Design the central ring of a tiller's steel lug wheel. It takes the ground load from the lugs and passes it to the spokes.

- Datum: the axle line and the wheel's middle plane, on which the ring is centred.
- Outside: radius 184 mm. Twelve mild steel lugs, 4 mm thick, cross it at 30 degree steps, and each needs 18 mm of joint length across the ring.
- Inside: six mild steel spokes at 60 degrees, 25 mm wide and 8 mm thick, cut to length to suit the ring.
- To each side: another ring, its near edge 44.5 mm from the middle plane. Openings of at least 30 mm must remain for mud.
- Load: 1,000 N toward the axle at one lug, 59 mm round the ring from one spoke and 128 mm from the next, with 985 N of pull at the lug's outer edge. The neighbouring rings, tied to this one by the lugs, share both. In a turn, 500 N along the axle is added, and a stone can put the load and the pull on one end of the lug, 54 mm from the middle plane.
- Life: a million turns in wet soil.
- Some of the arcs between lug and spoke joints are free for 40 mm or more.
- 3,000 a year.

Fatigue sets the thickness. Taken as a beam built in at two spokes, and leaving out both the pull and the help of the neighbouring rings, the ring sees 27.6 N m. In 19 x 10 mm flat bar that is 27,600 / 317 = 87 MPa.

A welded attachment stands about 80 MPa for two million cycles, and life falls with the cube of stress. So 10 mm gives about 1.5 million cycles, while 8 mm, at 136 MPa, gives only 0.4 million. That is for dry steel. In wet soil, once the paint has worn off, life can fall to a third: 0.5 million turns at 10 mm. The pull, 24 mm out from the middle of the bar, shortens it further: beside the lug it adds 13.1 N m to the load's 17.4 N m, which makes 30.5 N m, or 96 MPa, and leaves 0.4 million turns. That is short of the million unless the neighbouring rings take over a quarter of the bending. This is an estimate to confirm by test, in wet soil. If 10 mm fails, 12 mm bar lasts about three times as long.

A stone under one end of a lug also twists the ring, by 1,000 N x 54 mm = 54 N m. Every second lug crosses the ring only 34 mm from a spoke, and there the short stretch takes 44 N m of it, or 95 MPa of shear. With 72 MPa of bending at that spoke that makes 180 MPa, again without the pull or the neighbours' help, and S235 yields at 235 MPa. In a turn, the 500 N bends the ring sideways by 13.8 N m, or 23 MPa, which brings the 87 MPa to 110 MPa.

The 19 mm width holds the 18 mm lug joint and leaves 35 mm openings to each side.

The ring is S235 bar rolled with its broad face outward and closed by one butt weld. Cutting it from plate would waste the whole middle. The mean radius is about 18 times the thickness, so it rolls cold. The 4 mm wide seam is dressed to 0.2 mm proud on the outside and belongs in a free arc, where no lug has to sit on it.

CAD program (CadQuery, mm):

```python
"""Middle hoop."""

import cadquery as cq

WHEEL_D = 406  # over the lugs where they cross this hoop; their tips stand 1.5 further out
HOOP_W = 19
MIDDLE_HOOP_T = 10  # it carries load and torque from spoke to spoke
SEAM_W = 4  # the butt weld's bead
SEAM_H = 0.2  # what is left of it after dressing
LUG_H = 19
HOOP_R = WHEEL_D / 2 - LUG_H
thickness = MIDDLE_HOOP_T

seam = cq.Workplane("XY", origin=(HOOP_R, 0, 0)).box(2 * SEAM_H, SEAM_W, HOOP_W)

hoop = (
    cq.Workplane("XY")
    .circle(HOOP_R)
    .circle(HOOP_R - thickness)
    .extrude(HOOP_W / 2, both=True)
    .union(seam)
)

result = hoop
```
